Each end of a crane's box girder rests on a wheel carriage, and this part passes the weight across. Take x = 0 at the carriage's centre line and z = 0 on its top plate, which is 12 mm thick and 250 mm wide. The carriage's two webs, 20 mm thick, stand below it at x = 110 to 130 on either side. The girder's two webs, 8 mm thick, cross over at right angles, with outer faces 416 mm apart. They run from x = -152 to 140, and their lower edges can be cut to suit. A 22 mm end plate closes the girder below z = 0 from x = -152 to -130; a cap closes its nose at x = 140. The worst load is 130 kN downward, in damp, corrosive air. The yearly need is 80.

The load passes where the girder's thin webs cross the carriage's webs, at four places. The seat has to spread it there, and to close the underside of the girder's nose.

A plain rectangle of S355 does both: 292 × 450 × 12 mm, laser cut and welded in. Its length fills the nose from end to end. Its width leaves 17 mm outside each girder web for a fillet weld.

The 12 mm thickness comes from the crossings. A quarter of the load is 32.5 kN. Through seat and carriage top together it spreads over about 51 mm of an 8 mm web, which gives 80 MPa. With the carriage top alone, whose edge lies at x = 125, it would be 27 mm and 150 MPa. If one diagonal pair of crossings took everything, the seat would still keep the web near 160 MPa.

The model, in build123d:

```python
"""Girder seat. The origin is the middle of its underside, which lies 6 mm from the carriage's centre line, at x = -6."""

from build123d import *

SPAN = 16500
BOX_HALF = 130
GIRDER_W = 450
FLANGE_T = 12
JOINT_T = 22
GIRDER_END = SPAN / 2 - BOX_HALF - JOINT_T
NOSE_END = SPAN / 2 + 140


def holes(points, d):
    with Locations(*points):
        Circle(d / 2, mode=Mode.SUBTRACT)


length = NOSE_END - GIRDER_END
width = GIRDER_W
t = FLANGE_T
points = ()
d = 0

with BuildPart() as bar:
    with BuildSketch():
        Rectangle(length, width)
        if points:
            holes(points, d)
    extrude(amount=t)

result = bar.part
```
